The robot's whole camera head sits on the pole by way of this ring, and comes off with it. Datum: the pole's upper end.

The pole is 45 mm outside and 42 mm inside. It has two 3.5 mm holes, 14 mm below its end and 90° apart, for positive location. Above, the head's flange rests on the ring at +7 mm. It has three countersunk 3.4 mm holes, evenly spaced on a 53 mm circle with one midway between the pole's two, and is 8 mm thick. A skirt hangs from it into the pole, 41.8 mm in diameter within the ring and 41 mm within the pole.

A technician must free the head from outside with one small key. Loads: 50 N sideways, 67 mm above the datum, and 69 N upward when someone lifts the robot by its head. The ring is in full view on a white robot, and gets touched. Thirty a year.

It is a visible round part in small numbers, so I turn it from white acetal rod. It needs no paint that fingers could wear off.

The ring is 62 mm across and 33 mm high. Its 45.3 mm bore fits over the last 26 mm of the pole, up to a shoulder that sits on the pole's end. Above that a 42 mm bore lets the skirt through.

Two M4 cone-point screws reach into the pole's holes. They locate the head in height and angle and resist the 69 N lift, and one hex key frees them. The wall gives each 8.35 mm of thread, two diameters, which plastic needs.

The sideways pull makes about 4 N m at the screws. Both screws press the pole against one side of the bore, which has 0.3 mm of play, so they carry their share. The worst pull is straight away from one screw, which then takes it alone. It levers on the bore's foot, above the chamfer and 11.25 mm below the screws: 50 N x 92.25 mm / 11.25 mm is 410 N along that screw. That shears its acetal thread with about 8 MPa, a seventh of what it bears. Three M3 threads, 10 mm deep, hold the flange. The lower outside edge is rounded by 1.5 mm.

The model, in CadQuery:

```python
"""Lower collar. Its origin is at its foot, 26 mm below the pole's upper end; TUBE_Z, LOWER_Z and RADIAL_Z are heights above the floor."""

import math
import cadquery as cq

PITCH = {2: 0.4, 3: 0.5, 4: 0.7, 5: 0.8, 6: 1.0, 8: 1.0, 12: 1.0}
POINT = math.tan(math.radians(31))  # a drill's point, per mm of radius


def polar(r, angle):
    return r * math.cos(math.radians(angle)), r * math.sin(math.radians(angle))


TUBE_Z = 50
TUBE_L = 1150
LOWER_Z, LOWER_H, LOWER_R, LOWER_BORE_R = 1174, 33, 31, 22.65
LOWER_SEAT = TUBE_Z + TUBE_L - LOWER_Z
LOWER_INSIDE = [(23.4, 0), (LOWER_BORE_R, 0.75), (LOWER_BORE_R, LOWER_SEAT), (21, LOWER_SEAT), (21, LOWER_H - 0.5), (21.5, LOWER_H)]
RADIAL_Z = 1186
RADIAL_ANGLES = (45, 135)
COLLAR_SCREWS, COLLAR_THREAD, COLLAR_DRILL = [polar(26.5, a) for a in (90, 210, 330)], 10, 12


def tapped_hole(d, thread, drilled):
    """A blind thread at its major diameter, toward -z."""
    drill_r = (d - PITCH[d]) / 2
    return (
        cq.Workplane("XZ")
        .polyline([
            (0, 0),
            (d / 2, 0),
            (d / 2, -thread),
            (drill_r, -thread),
            (drill_r, -drilled),
            (0, -drilled - POINT * drill_r),
        ])
        .close()
        .revolve(360, (0, 0, 0), (0, 1, 0))
    )


collar = (
    cq.Workplane("XZ")
    .moveTo(*LOWER_INSIDE[0])
    .lineTo(LOWER_R - 1.5, 0)
    .tangentArcPoint((LOWER_R, 1.5), relative=False)
    .lineTo(LOWER_R, LOWER_H)
    .polyline(LOWER_INSIDE[:0:-1], includeCurrent=True)
    .close()
    .revolve(360, (0, 0, 0), (0, 1, 0))
)

for a in RADIAL_ANGLES:
    plane = cq.Plane(
        origin=(*polar(LOWER_R, a), RADIAL_Z - LOWER_Z),
        xDir=(0, 0, 1),
        normal=(*polar(1, a), 0),
    )
    collar = collar.cut(cq.Workplane(plane).circle(2).extrude(-12))

screw_hole = tapped_hole(3, COLLAR_THREAD, COLLAR_DRILL)
for x, y in COLLAR_SCREWS:
    collar = collar.cut(screw_hole.translate((x, y, LOWER_H)))

result = collar
```
